Join a conveyor's legs to its bed, one piece for each leg, on the outside.

Take the middle of the bed's side profile above the leg as datum, y up. The side profile is 40 high with an 8 mm T-slot along y 0. The leg is a 40 mm profile of the same kind, centred below, with its slot upright at x 0; it ends at y −34, so the two do not touch. Both outer faces are flush. Slot nuts are M6.

Each joint carries up to 400 N down. It must also keep the conveyor from swaying along its length when somebody bumps it. Nothing may stand up above the side profile. Four to a conveyor, 80 a year.

Because leg and bed do not touch, this plate carries the whole load and also stops the stand from leaning. So it is a T. Two M6 screws, 100 mm apart, hold it to the bed; three more hold it to the leg at y −60, −160 and −270. The long spacing turns a push on the bed into small forces at the screws.

Load as such is nothing: 400 N on a stem of 48 × 4 mm, less a 6.6 mm screw hole, is 2.4 MPa. The plate is 4 mm 5052 sheet, laser cut flat, with no bends because both faces are flush.

The head is 130 mm wide and narrows to the stem by sloping shoulders, so there is no sharp inner corner where swaying would bend it. Its top edge is at y 18, 2 mm below the top of the profile.

Without screw holes the plate couldn't be fixed to anything. So five are cut along with the outline, 6.6 mm right through for M6: two at y 0, x ±50, and three at x 0, y −60, −160 and −270.

CAD program (build123d, mm):

```python
"""Leg plate."""

from build123d import *

Z = Vector(0, 0, 1)


def mirrored(*half):
    """A whole outline from its half at +x."""
    return [*half, *[(-p[0], *p[1:]) for p in reversed(half) if p[0]]]


LEG_PLATE_T = 4
CLEARANCE = 6.6  # for M6
SCREWS = [(-50, 0), (50, 0), (0, -60), (0, -160), (0, -270)]  # two into the bed, three into the leg


def outline(*points):
    """A sketch through corners (x, y) or (x, y, radius)."""
    with BuildSketch() as sketch:
        Polygon(*[p[:2] for p in points], align=None)
        for x, y, radius in (p for p in points if len(p) == 3):
            fillet(sketch.vertices().sort_by_distance((x, y, 0))[0], radius)
    return sketch.sketch


def prism(points, z, mode=Mode.ADD):
    """An outline extruded from z[0] to z[1]."""
    extrude(Pos(0, 0, z[0]) * outline(*points), amount=z[1] - z[0], dir=Z, mode=mode)


with BuildPart() as plate:
    prism(mirrored((24, -300, 4), (24, -80, 10), (65, -25, 10), (65, 18, 4)), (0, LEG_PLATE_T))
    with Locations(*SCREWS):
        Hole(CLEARANCE / 2)

result = plate.part
```
